Please design the frame that repeats every 100 mm along a wire mesh cable tray. It holds nine straight long wires in place and carries the cables.

Measure y from the tray's middle and z from its underside. The long wires are 3.9 mm round stainless steel 304, with these axes:
- floor: y ±20, z 1.95
- back: y 36.05, z 17.5, 59 and 109
- front: y -36.05, z 44 and 94
- top: y 0 and 20, z 124.05

At each crossing the axes lie 3.6 mm apart. The long wires' outer faces are clamped to walls and ceilings, so nothing may stand outside them. Cables enter over the front: leave 25 mm free below a ceiling at z 126, and 55 mm of width inside.

Cables put 60 N on the floor. At the top front crossing the frame is bent along the tray by 2.8 N·m, and by 4.7 N·m in an overload test that it must survive without collapse. It is washed down with mild detergent. We need 580,000 a year.

The clamping faces must stay clear, so the frame runs inside the long wires: one G-shaped wire with three square bends, all in one plane. At 580,000 a year it is cut from straightened coil and bent, then resistance welded at its nine crossings.

I match the neighbours' 3.9 mm and their 304, so that both sides of a weld heat alike and resist the same washing. The bending stress is 2,800 / 5.82 = 480 MPa, which calls for lightly drawn wire of 650 MPa yield. In the overload test it yields, but a full hinge needs 6.4 N·m.

The corners have a 6 mm radius on the axis, so the inside radius is about one wire diameter. The nearest weld centre is 5 mm or more from a bend. Both ends run 2.5 mm past their last weld. The front ends at z 96.5, which leaves 29.5 mm for cables, and the inside is 61 mm wide. The cut ends have 0.3 mm chamfers.

The model, in build123d:

```python
"""Cross wire, drawn flat: the model's X is the tray's y, and its Y is the tray's z."""

from build123d import *

WIRE = 3.9
CORNER_R, JOGGLE_R = 6, 4
DEBURR = 0.3  # chamfer on cut ends
SET_DOWN = 0.8
UPSET = 0.5  # last part of the set-down, not drawn: the wires are sized to give the section after it
LAYER = WIRE - SET_DOWN + UPSET  # between the axes of crossing wires
HEIGHT, WIDTH = 125, 75
FRONT_HEIGHT, FLANGE_WIDTH = 96, 40
WALL_Y = (WIDTH - WIRE) / 2 + UPSET
FLOOR_Z = WIRE / 2
FLANGE_Z = HEIGHT - WIRE / 2 + 2 * UPSET
FRONT_END_Z = FRONT_HEIGHT + UPSET
FLANGE_END_Y = WIDTH / 2 - FLANGE_WIDTH


def cross_path():
    """Corners (y, z) of a cross wire, from the flange round to the rim."""
    y, low, top = WALL_Y - LAYER, FLOOR_Z + LAYER, FLANGE_Z - LAYER
    return [(FLANGE_END_Y, top), (y, top), (y, low), (-y, low), (-y, FRONT_END_Z)]


def bend_radii(corners):
    legs = [Vector(b) - Vector(a) for a, b in zip(corners, corners[1:])]
    return [CORNER_R if round(a.get_angle(b)) == 90 and min(a.length, b.length) > 2 * CORNER_R else JOGGLE_R
            for a, b in zip(legs, legs[1:])]


corners = cross_path()

with BuildPart() as wire:
    with BuildLine() as axis:
        FilletPolyline(*corners, radius=bend_radii(corners))
    with BuildSketch(Plane(corners[0], z_dir=Vector(corners[1]) - Vector(corners[0]))):
        Circle(WIRE / 2)
    sweep(path=axis.wire())
    chamfer(wire.faces().filter_by(GeomType.PLANE).edges(), DEBURR)

result = wire.part
```
